- Joins a welding robot's lower arm to its forearm and holds the drives of both joints.
- Datum: x forward, y left, z up, from the elbow axis (along y) in the forearm's mid-plane.
- Elbow reducer: face y = −72, 126 mm spigot, twelve M6 threads on 144 mm. Its motor: in line, face y = 2, 80 mm pilot, four M6 on 100 mm.
- Forearm reducer: axis along x at z = 195, face x = 228, 126 mm spigot, twelve M6 on 140 mm. Its motor: 107.5 mm to the left, face x = 158, 50 mm pilot, four M5 on 70 mm.
- Spur wheel, 172.5 mm across, at x = 131 to 143; its 177 mm cover closes at x = 115.
- Wire feeder on z = 80, junction box on z = 300.
- Elbow's end stop, a steel tongue that bends at 1,800 N·m: face y = −93, two M12 32 mm apart, centred 105 mm from the elbow axis, 12° above x.
- Cable clamps at x = 174, z = 66: two M6 33 mm apart on y = −64, two M6 26 mm apart on y = 0.
- The lower arm's side is at y = −106.
- Peaks: 1,000 N·m at the elbow, 190 N·m at the forearm.
- Greased inside, spatter outside. 1,500 a year.

Two axes at right angles, each with a reducer and a motor, need closed rooms that open on different sides. Sand casting on its side round three cores gives them. A356 keeps down the weight that the shoulder lifts.

A barrel, 200 mm across at the rear, holds the forearm drive; 11.5 mm of wall remains round the gear room, enough for the cover's threads. A wedge 64 mm thick, hollowed by the third core, ties it to the elbow hub of 168 mm.

The elbow's reducer and motor share an axis, so their seats are bored in one set-up, within 0.035 mm. The forearm's two seats both face forward and are also cut together, within 0.05 mm, which keeps the spur mesh in its backlash.

The elbow reducer's screws go in from the motor's side. At 1,000 N·m each carries 1,000 / 0.072 / 12 = 1.2 kN. Pads for feeder and box are cast on and faced.

CAD program (CadQuery, mm):

```python
"""Elbow housing."""

import math
import cadquery as cq


def turned(angle):
    return cq.Location((0, 0, 0), (0, 0, 1), angle)


UP, FORWARD, RIGHT = cq.Location(), cq.Location(cq.Plane.named("YZ")), cq.Location(cq.Plane.named("XZ"))
PITCH = {3: 0.5, 4: 0.7, 5: 0.8, 6: 1, 8: 1.25, 10: 1.5, 12: 1.75, 16: 2}
CLEARANCE = {3: 3.4, 4: 4.5, 5: 5.5, 6: 6.6, 8: 9, 10: 11, 12: 13.5, 16: 18}
COUNTERBORE = {3: 6.5, 4: 8, 5: 10, 6: 11, 8: 15, 10: 18, 12: 20, 16: 34}
CENTRE = ((0, 0),)
MARK_DEEP = 1  # each axis has a pair of marks that line up at zero; they find the motor's turn, and its encoder the rest
SAND_DRAFT, CAST_BLEND = 1.5, 6
RECESS_DEEP = 1.2
RECESS_WIDE = 2
PORT_D = 8
PORT_PITCH = 1
PORT_THREAD = 10


def polar(radius, angle, centre=(0, 0)):
    return centre[0] + radius * math.cos(math.radians(angle)), centre[1] + radius * math.sin(math.radians(angle))


def circle_of(diameter, count, start=0, centre=(0, 0)):
    return tuple(polar(diameter / 2, start + 360 * k / count, centre) for k in range(count))


def grid_of(us, vs):
    return tuple((u, v) for u in us for v in vs)


def oblong(u0, u1, v0, v1, radius=0):
    return (u0, v0, radius), (u1, v0, radius), (u1, v1, radius), (u0, v1, radius)


def sketch_of(outline):
    """A polygon of (u, v) or (u, v, corner radius)."""
    corners = [corner[:2] for corner in outline]
    sketch = cq.Sketch().polygon([*corners, corners[0]])
    for u, v, *radius in outline:
        if radius and radius[0]:
            sketch = sketch.vertices(cq.selectors.NearestToPointSelector((u, v, 0))).fillet(radius[0]).reset()
    return sketch


def disc_of(radius, centre=(0, 0)):
    return cq.Sketch().push([centre]).circle(radius)


def turn(profile, frame=UP):
    """Revolves an outline of (radius, level) about the frame's Z."""
    return cq.Workplane(cq.Plane(frame * RIGHT)).placeSketch(sketch_of(profile)).revolve(360, (0, 0, 0), (0, 1, 0))


def raise_from(outline, low, high, frame=UP):
    """Extrudes an outline from one level to another."""
    plane = cq.Plane(frame * cq.Location((0, 0, low)))
    return cq.Workplane(plane).placeSketch(sketch_of(outline)).extrude(high - low)


def drafted(sketch, parting, ends, frame=UP, draft=SAND_DRAFT, edge=0):
    """A cast block, widest at the parting level, that leans in toward each end level, where its edge is rounded."""
    block = cq.Workplane()
    for end in ends:
        half = cq.Workplane().placeSketch(sketch).extrude(abs(end - parting), taper=draft)
        if edge:
            half = half.faces(">Z").edges().fillet(edge)
        block = block.union(half if end > parting else half.mirror("XY"))
    return cq.Workplane(obj=block.val().moved(frame * cq.Location((0, 0, parting))))


def blend(part, radius):
    """Rounds the inside corners of the cast shape that is being built."""
    solid = part.solids().val()
    faces = part.faces().vals()

    def inside_corner(edge):
        middle = edge.positionAt(0.5)
        normals = [face.normalAt(middle) for face in faces if any(edge.isSame(side) for side in face.Edges())]
        one, other = normals[0], normals[-1]
        return one.dot(other) < 0.97 and solid.isInside(middle + (one - other).normalized() * 0.3)

    return part.edges().filter(inside_corner).fillet(radius)


def lying(profile, frame):
    """A round cast body whose axis lies in the parting plane, the frame's XZ; both its ends lean in from that plane."""
    low, high, far = min(corner[1] for corner in profile), max(corner[1] for corner in profile), max(corner[0] for corner in profile) + 1
    lean = far * math.tan(math.radians(SAND_DRAFT))
    ends = ((0, low), (far, low + lean), (far, high - lean), (0, high), (-far, high - lean), (-far, low + lean))
    return turn(profile, frame).intersect(raise_from(ends, -far, far, frame * FORWARD))


def holes(frame, top, floor, d, spots=CENTRE, lead=0):
    """Round cuts from one level to another. lead: the chamfer at the mouth."""
    way, radius = math.copysign(1, top - floor), d / 2
    mouth = ((radius, top - way * lead), (radius + lead, top)) if lead else ((radius, top),)
    profile = [(0, floor), (radius, floor), *mouth, (0, top)]
    hole = cq.Workplane("XZ").polyline(profile).close().revolve(360, (0, 0, 0), (0, 1, 0)).val()
    return cq.Workplane().newObject([hole.moved(frame * cq.Location((u, v, 0))) for u, v in spots])


def mark(frame, top, angle, inner, outer):
    """A zero mark: a 90 degree groove in a face, along a radius of the frame from inner to outer."""
    frame, floor = frame * turned(angle), top - MARK_DEEP
    groove = raise_from(((0, floor), (MARK_DEEP, top), (-MARK_DEEP, top)), inner, outer, frame * FORWARD)
    for end in (inner, outer):
        groove = groove.union(turn(((0, floor), (MARK_DEEP, top), (0, top)), frame * cq.Location((end, 0, 0))))
    return groove


class Bolts:
    """A set of screws: their heads bear at the level seat and stand toward way."""

    def __init__(self, frame, way, seat, spots, size, length):
        self.frame, self.way, self.seat = frame, way, seat
        self.spots, self.size, self.length = spots, size, length

    def clear(self, top, floor):
        return holes(self.frame, top, floor, CLEARANCE[self.size], self.spots)

    def sunk(self, top):
        return holes(self.frame, top, self.seat, COUNTERBORE[self.size], self.spots)

    def tapped(self, top, floor=None):
        if floor is None:
            floor = self.seat - self.way * (self.length + math.ceil(4 * PITCH[self.size]))
        return holes(self.frame, top, floor, self.size, self.spots)


def radial_port(axis, angle, level, mouth, inside):
    """A grease port, M8 x 1 for taper plugs DIN 906, from the outside level mouth to the gear room at the level inside."""
    frame, spots, thread_end = axis * turned(angle) * FORWARD, ((0, level),), mouth - PORT_THREAD
    return [holes(frame, mouth + 2, thread_end, PORT_D, spots), holes(frame, thread_end, inside - 2, PORT_D - PORT_PITCH, spots)]


def sealed_seat(name, frame, face, floor, d, spots=CENTRE):
    """A bore with a recess at its mouth for a 1.5 mm O-ring, which the part that covers it squeezes by 20%."""
    step = face + math.copysign(RECESS_DEEP, floor - face)
    return {f"{name} ring recess": holes(frame, face, step, d + 2 * RECESS_WIDE, spots), f"{name} seat": holes(frame, step, floor, d, spots, lead=0.3)}


def clamp_holes(pitch, spot):
    return tuple((spot[0], spot[1] + s * pitch / 2) for s in (-1, 1))


J4_HEIGHT = 195
J4_AXIS = FORWARD * cq.Location((0, J4_HEIGHT, 0))  # in the elbow
J3_MOTOR_FLANGE, J3_MOTOR_PILOT, J3_MOTOR_CIRCLE = 10, 80, 100
J4_MOTOR_FLANGE, J4_MOTOR_PILOT, J4_MOTOR_CIRCLE = 8, 50, 70
J4_MODULE, J4_PINION_TEETH, J4_GEAR_TEETH = 1.25, 36, 136
CABLE_CLAMP_PITCH = 33
THIN_CLAMP_PITCH = 26
CLAMP_SEAT = 28
J3_STOP_ANGLE = 12
J3_STOP_LEVELS = (93, 105)
J3_BARREL, J3_PILOT, J3_FLANGE, J3_ROOM_FLOOR, J3_MOTOR_FACE, WEDGE_FACE = 84, 126, 72, 16, -2, 64
J3_CASE_BOLTS = Bolts(RIGHT, -1, 45, circle_of(144, 12, 15), 6, 40)
J3_MOTOR_BOLTS = Bolts(RIGHT, -1, J3_MOTOR_FACE - J3_MOTOR_FLANGE, circle_of(J3_MOTOR_CIRCLE, 4, 45), 6, 20)
J4_REAR = 115
J4_FLANGE = 228
J4_PILOT = 126
J4_ROOM_D = 177
J4_ROOM_FLOOR = 144.5
J4_MOTOR_FACE = 158
J4_BARREL = ((0, J4_REAR - 5, 0), (100, J4_REAR - 5, 0), (100, 150, 200), (82.5, J4_FLANGE + 5, 0), (0, J4_FLANGE + 5, 0))
J4_BARREL_ROOM = ((0, J4_REAR - 8, 0), (85, J4_REAR - 8, 0), (85, 142, 3), (56, 142, 3), (56, 174, 0), (60, 178, 0), (60, J4_FLANGE + 7, 0), (0, J4_FLANGE + 7, 0))
J3_ROOM = ((0, J3_FLANGE + 5, 0), (60, J3_FLANGE + 5, 0), (60, J3_ROOM_FLOOR, 6), (37, J3_ROOM_FLOOR, 0), (37, -8, 0), (0, -8, 0))
WEDGE = ((20, -78, 0), (198, 30, 25), (222, 150, 0), (J4_REAR + 2, 150, 0), (J4_REAR + 2, 72, 12), (40, 62, 0))
WEDGE_ROOM = ((92, -18, 6), (156, 21, 8), (156, 90, 6), (131, 90, 6), (131, 58, 12), (92, 52, 6))
J4_MOTOR_BLOCK = oblong(J4_REAR + 2, J4_MOTOR_FACE + 7, J4_HEIGHT - 41, J4_HEIGHT + 41, 10)
J4_MOTOR_AT = (J4_MODULE * (J4_PINION_TEETH + J4_GEAR_TEETH) / 2, 0)
FEEDER_PAD, BOX_PAD = 80, 300
J4_CASE_BOLTS = Bolts(J4_AXIS, 1, 238, circle_of(140, 12, 15), 6, 20)
J4_MOTOR_BOLTS = Bolts(J4_AXIS, 1, J4_MOTOR_FACE + J4_MOTOR_FLANGE, circle_of(J4_MOTOR_CIRCLE, 4, 45, J4_MOTOR_AT), 5, 16)
J4_COVER_BOLTS = Bolts(J4_AXIS, -1, J4_REAR - 6, circle_of(188, 8, 22.5), 5, 16)
FEEDER_SHEET = 5
FEEDER_SEAT = FEEDER_PAD + 4
FEEDER_BUSH_HEAD, FEEDER_WASHER = 2, 1.6
FEEDER_FLOOR = FEEDER_SEAT + FEEDER_SHEET
FEEDER_BRACKET_BOLTS = Bolts(UP, 1, FEEDER_FLOOR + FEEDER_BUSH_HEAD + FEEDER_WASHER, grid_of((-36, 36), (-50, -16)), 8, 25)
BOX_PLATE_THICK = 12
BOX_FLOOR = BOX_PAD + BOX_PLATE_THICK
BOX_BOLTS = Bolts(UP, 1, BOX_FLOOR + 3, grid_of((160, 195), (-18, 18)), 6, 25)
ELBOW_CLAMP = (174, 66)
EQUIPMENT_SPOTS, EQUIPMENT_BOSS, EQUIPMENT_FACE = grid_of((129,), (74, 98)), 17, WEDGE_FACE + 2
ELBOW_CLAMP_BOLTS = Bolts(RIGHT, 1, WEDGE_FACE + CLAMP_SEAT, clamp_holes(CABLE_CLAMP_PITCH, ELBOW_CLAMP), 6, 40)
LEFT_CLAMP_BOLTS = Bolts(RIGHT, -1, -CLAMP_SEAT, clamp_holes(THIN_CLAMP_PITCH, ELBOW_CLAMP), 6, 40)
J4_OUTLET_LEVEL = 208
ELBOW_PORTS = [*radial_port(RIGHT, 270, 30, 82.5, 60), *radial_port(J4_AXIS, 45, J4_OUTLET_LEVEL, 87, J4_PILOT / 2)]
J3_STOP_FRAME, J3_LUG = RIGHT * turned(J3_STOP_ANGLE), oblong(J3_BARREL + 5, 122, -32, 32, 4)
J3_STOP_BOLTS = Bolts(J3_STOP_FRAME, 1, J3_STOP_LEVELS[1], grid_of((105,), (-16, 16)), 12, 35)
ELBOW_CUTS = {
    "stop seat": raise_from(oblong(J3_BARREL - 10, 140, -50, 50), J3_STOP_LEVELS[0] + 3, J3_STOP_LEVELS[0], J3_STOP_FRAME),
    "stop threads": J3_STOP_BOLTS.tapped(J3_STOP_LEVELS[0]),
    "J3 face": holes(RIGHT, J3_FLANGE + 3, J3_FLANGE, 174),
    "J3 zero mark": mark(RIGHT, J3_FLANGE, 180, 76, J3_BARREL + 1),
    "J3 seat": holes(RIGHT, J3_FLANGE, 45, J3_PILOT, lead=1),
    "equipment faces": holes(RIGHT, EQUIPMENT_FACE + 2, EQUIPMENT_FACE, 20, EQUIPMENT_SPOTS),
    "equipment threads": holes(RIGHT, EQUIPMENT_FACE, WEDGE_FACE - 15, 8, EQUIPMENT_SPOTS),
    "barrel threads": holes(RIGHT, 100, 90, 5, grid_of((126,), (J4_HEIGHT - 26, J4_HEIGHT + 26))),
    "small barrel threads": holes(RIGHT, 100, 93, 4, grid_of((126,), (J4_HEIGHT - 13, J4_HEIGHT, J4_HEIGHT + 13))),
    "clamp threads": ELBOW_CLAMP_BOLTS.tapped(WEDGE_FACE),
    "left clamp threads": LEFT_CLAMP_BOLTS.tapped(0),
    "J3 motor face": holes(RIGHT, J3_MOTOR_FACE - 3, J3_MOTOR_FACE, 176),
    **sealed_seat("J3 motor", RIGHT, J3_MOTOR_FACE, J3_ROOM_FLOOR + 1, J3_MOTOR_PILOT),
    "J3 motor threads": J3_MOTOR_BOLTS.tapped(J3_MOTOR_FACE),
    "J3 counterbores": J3_CASE_BOLTS.sunk(J3_MOTOR_FACE),
    "J3 holes": J3_CASE_BOLTS.clear(J3_CASE_BOLTS.seat, J3_FLANGE),
    "J4 face": holes(J4_AXIS, J4_FLANGE + 5, J4_FLANGE, 176),
    "J4 zero mark": mark(J4_AXIS, J4_FLANGE, 180, 75, 86),
    "J4 seat": holes(J4_AXIS, J4_FLANGE, 174, J4_PILOT, lead=1),
    "J4 threads": J4_CASE_BOLTS.tapped(J4_FLANGE),
    "J4 motor face": raise_from(oblong(J4_MOTOR_AT[0] - 32, 170, -60, 60, 11), J4_FLANGE + 5, J4_MOTOR_FACE, J4_AXIS),
    **sealed_seat("J4 motor", J4_AXIS, J4_MOTOR_FACE, 128, J4_MOTOR_PILOT, (J4_MOTOR_AT,)),
    "J4 motor threads": J4_MOTOR_BOLTS.tapped(J4_MOTOR_FACE, J4_ROOM_FLOOR + 2.5),  # the drill's point stops short of the gear room
    "cover face": holes(J4_AXIS, J4_REAR - 6, J4_REAR, 202),
    "gear room": holes(J4_AXIS, J4_REAR, J4_ROOM_FLOOR, J4_ROOM_D, lead=1),
    "cover threads": J4_COVER_BOLTS.tapped(J4_REAR),
    "feeder pad": raise_from(oblong(-120, 70, -130, 70, 11), FEEDER_PAD + 5, FEEDER_PAD),
    "feeder threads": FEEDER_BRACKET_BOLTS.tapped(FEEDER_PAD),
    "box pad": raise_from(oblong(40, 300, -120, 120), BOX_PAD + 4, BOX_PAD),
    "box threads": BOX_BOLTS.tapped(BOX_PAD),
}


def elbow_skin():
    skin = lying(J4_BARREL, J4_AXIS * turned(90))
    skin = skin.union(drafted(sketch_of(WEDGE), 0, [WEDGE_FACE], RIGHT, edge=5))
    skin = skin.union(drafted(sketch_of(J4_MOTOR_BLOCK), 0, [-143], RIGHT, edge=5))
    skin = blend(skin, CAST_BLEND)
    skin = skin.union(drafted(disc_of(J3_BARREL), 0, [J3_FLANGE + 3, J3_MOTOR_FACE - 3], RIGHT))
    skin = skin.cut(raise_from(((J4_MOTOR_FACE + 3, 78), (J4_MOTOR_FACE + 1.5, 150), (250, 150), (250, 78)), J4_HEIGHT - 80, J4_HEIGHT + 80))
    skin = skin.union(drafted(sketch_of(oblong(-52, 52, 50, FEEDER_PAD + 4, 4)), 0, [WEDGE_FACE], RIGHT, edge=3))
    skin = skin.union(drafted(sketch_of(J3_LUG), WEDGE_FACE - 6, [J3_STOP_LEVELS[0] + 3], J3_STOP_FRAME, edge=2))
    for spot in EQUIPMENT_SPOTS:
        skin = skin.union(drafted(disc_of(EQUIPMENT_BOSS / 2, spot), WEDGE_FACE - 6, [EQUIPMENT_FACE + 2], RIGHT))
    return skin.union(drafted(sketch_of(oblong(146, 209, 265, BOX_PAD + 4, 4)), 0, [32, -32], RIGHT, edge=3))


def elbow_rooms():
    return [turn(J4_BARREL_ROOM, J4_AXIS), turn(J3_ROOM, RIGHT), raise_from(WEDGE_ROOM, 44, -1, RIGHT)]


casting = elbow_skin()
for room in [*elbow_rooms(), *ELBOW_CUTS.values(), *ELBOW_PORTS]:
    casting = casting.cut(room)

result = casting
```
